This sliding part links the trigger of an air gun to its valve and also lets the used air out. 5,000 a year.

Datum: the closed rubber poppet's face; positive toward the trigger, mm.
- Rest 1.1 off the poppet with the chamber vented through the part (7 mm² or more). Pushed 2.6 back, it first shuts that vent on the poppet, then lifts it 1.5.
- Valve seat: 5.8 bore, back face at 6.4. Leave 12.5 mm² round the part for supply air, as much as a 4 mm bore.
- Housing: 10.2 bore to 33.4, a funnel, then a 6 H7 guide from 36.9 to 47.4. Seal there with a 4.2 × 1 O-ring.
- Return spring: 7.6 outside, 6.4 inside, from 5.6 to 33.4 at rest.
- The trigger pushes one side of the tip, at 50.9, with 30 N. The part mustn't fall out when the trigger is removed.
- Air at 6.3 bar, damp.

Venting through the part makes it a tube, turned from brass bar and drilled from both ends. Brass doesn't rust in damp air and takes a smooth groove.

The 3.2 mm bore gives 8 mm² of exhaust. The foot is 4.2 mm across, which leaves 12.6 mm² in the seat and a sealing land 0.5 mm wide. It is 10 mm long, so the 5.8 mm shank stays 2 mm clear of the seat's back at full stroke. That shank guides the spring.

An 8 mm collar, 1 mm thick, carries the spring. It also catches in the funnel if the trigger is out.

The head is 5.96 mm, with 0.04 mm of play in the guide. Its groove is 4.35 mm across and 1.4 mm wide, which squeezes the O-ring about 17%. Placed at 42.9 mm, the ring stays in the plain guide over the whole stroke. The tip's rim is rounded 0.6 mm where the trigger slides. At the thin foot, 30 N over 5.8 mm² would be 5 MPa.

The model, in CadQuery:

```python
"""Valve stem. Z runs toward the trigger from the housing's inlet face; the brief's datum, the closed poppet's face, is at Z = 16.1 (POPPET_AT)."""

import cadquery as cq

GUIDE_D = 6
STEM_D, STEM_BORE, STEM_TIP, STEM_TIP_R = GUIDE_D - 0.04, 3.2, 67, 0.6
STEM_FOOT_D, STEM_FOOT_L, STEM_SHANK_D, EXHAUST_GAP = 4.2, 10, 5.8, 1.1
STEM_COLLAR_D, STEM_COLLAR_L, STEM_COLLAR_AT = 8, 1, 49.5  # seats the spring, and keeps the stem in while the trigger is out
STEM_GROOVE_D, STEM_GROOVE_W, STEM_RING_AT = 4.35, 1.4, 59  # the ring stays in the plain guide
SEAT_L = 5
POPPET_BED = 0.1
SLEEVE_END = 21
SEAT_AT = SLEEVE_END - SEAT_L
POPPET_AT = SEAT_AT + POPPET_BED
STEM_FOOT = POPPET_AT + EXHAUST_GAP


def turned(points):
    """A solid of revolution through (radius, height) points, about the Z axis."""
    return cq.Workplane("XZ").polyline(points).close().revolve(360, (0, 0), (0, 1))


bore, foot, shank, collar, root, land = (d / 2 for d in (STEM_BORE, STEM_FOOT_D, STEM_SHANK_D, STEM_COLLAR_D, STEM_GROOVE_D, STEM_D))
ankle, neck = STEM_FOOT + STEM_FOOT_L, STEM_COLLAR_AT + STEM_COLLAR_L
low, high = STEM_RING_AT - STEM_GROOVE_W / 2, STEM_RING_AT + STEM_GROOVE_W / 2
stem = turned([(bore, STEM_FOOT), (foot, STEM_FOOT), (foot, ankle), (shank, ankle + shank - foot), (shank, STEM_COLLAR_AT), (collar, STEM_COLLAR_AT),
               (collar, neck), (land, neck), (land, low), (root, low), (root, high), (land, high), (land, STEM_TIP), (bore, STEM_TIP)])
stem = stem.faces(">Z").edges(cq.selectors.RadiusNthSelector(-1)).fillet(STEM_TIP_R)

result = stem
```
